A floor-mounted linear axis needs a lid that keeps cardboard dust off its two rails while a saddle runs beneath it; 150 a year. Heights are from the bed, widths from the centreline, lengths from the front end plate, which the lid butts against. It rests at height 65 on a block from 0 to 95 and on a plate from 3,495 to 3,515, with M5 threads at ±38, 15 and 3,505 along; a housing starts at 3,515. Between them it spans freely. Underneath, a belt 40 wide runs at 62.4 and a clamp ±31 wide passes at 67.4. The saddle has slide pads at ±38, 16 wide, topping out at 64.5, and two grooves from ±60 to ±71.5 with their floor at 49.5. Its side bars start at ±78, and a plate crosses above at 80.

The free span is 3.4 m, so sag onto the belt decides the section. One aluminium extrusion, anodised, gives any section at no extra work per piece. The skin is 2 mm, flat over 96 mm at height 72, with sloping shoulders.

A flat sheet would hang too far, so each edge steps down into a bulb 8.5 × 5 mm that runs in the saddle's groove with 1.5 mm to its sides and floor. That depth gives I = 22,400 mm⁴. With the ends held, 15 N/m sags it 3.3 mm; the belt is 7.6 mm under the skin.

Two ribs, 10 wide, reach down to 65. They rest on the end supports, ride on the pads and give 7 mm of metal for the countersunk M5 screws. The length is 3,513.5, leaving 1.5 mm to the housing, so that a long cut never wedges the cover and bows it.

The part in CadQuery (millimetres):

```python
"""Cover."""

import cadquery as cq

BOTH = (-1, 1)
CLEARANCE = {3: 3.4, 4: 4.5, 5: 5.5, 6: 6.6, 8: 9}
SUNK_HEAD = 2.24  # ISO 10642: head over thread


def mirrored(half):
    """The outline whose right half is given, from the bottom up. A third number rounds a corner."""
    return half + [(-c[0], *c[1:]) for c in reversed(half)]


BASE_H = 72
PLATE_T = 20
BASE_END = 3515
BASE_L = BASE_END - PLATE_T
COVER_FLAT, COVER_EDGE, COVER_EDGE_Z, COVER_LIP_Z, COVER_T = 48, 76, 64.5, 57.5, 2
HEM_IN = 61.5
HEM_OUT = 70
HEM_Z = 51
HEM_T = 2.5
BULB_T = 5
COVER_SCREW_X, COVER_SCREW_Y, RIB_W, RIB_Z = 38, 15, 10, 65
COVER_SCREW = 5
COVER_GAP = 1.5  # the cover butts on the end plate and stands clear of the pulley housing
COVER_L = BASE_L + PLATE_T - COVER_GAP
COVER_SECTION = mirrored([
    (COVER_SCREW_X - RIB_W / 2, BASE_H - COVER_T, 1), (COVER_SCREW_X - RIB_W / 2, RIB_Z, 0.5), (COVER_SCREW_X + RIB_W / 2, RIB_Z, 0.5),
    (COVER_SCREW_X + RIB_W / 2, BASE_H - COVER_T, 1), (COVER_FLAT - 0.3, BASE_H - COVER_T, 2), (COVER_EDGE - COVER_T, COVER_EDGE_Z - 1.5, 1),
    (COVER_EDGE - COVER_T, COVER_LIP_Z + HEM_T, 1), (HEM_OUT - HEM_T, COVER_LIP_Z + HEM_T, 1), (HEM_OUT - HEM_T, HEM_Z + BULB_T, 1),
    (HEM_IN, HEM_Z + BULB_T, 1), (HEM_IN, HEM_Z, 1), (HEM_OUT, HEM_Z, 1), (HEM_OUT, COVER_LIP_Z, 1),
    (COVER_EDGE, COVER_LIP_Z, 1), (COVER_EDGE, COVER_EDGE_Z, 2), (COVER_FLAT, BASE_H, 4)])
COVER_HOLES = [(s * COVER_SCREW_X, y) for y in (COVER_SCREW_Y, BASE_L + PLATE_T / 2) for s in BOTH]


def face_of(corners):
    """A sketch of an outline with its rounded corners."""
    points = [c[:2] for c in corners]
    face = cq.Sketch().polygon(points + points[:1])
    for x, y, *radius in corners:
        if radius and radius[0]:
            face = face.reset().vertices(cq.selectors.NearestToPointSelector((x, y, 0))).fillet(radius[0])
    return face.reset()


cover = (
    cq.Workplane("XZ")
    .placeSketch(face_of(COVER_SECTION))
    .extrude(-COVER_L)
    .copyWorkplane(cq.Workplane("XY", origin=(0, 0, BASE_H)))
    .pushPoints(COVER_HOLES)
    .cskHole(CLEARANCE[COVER_SCREW], SUNK_HEAD * COVER_SCREW, 90, depth=BASE_H - RIB_Z)
)

result = cover
```
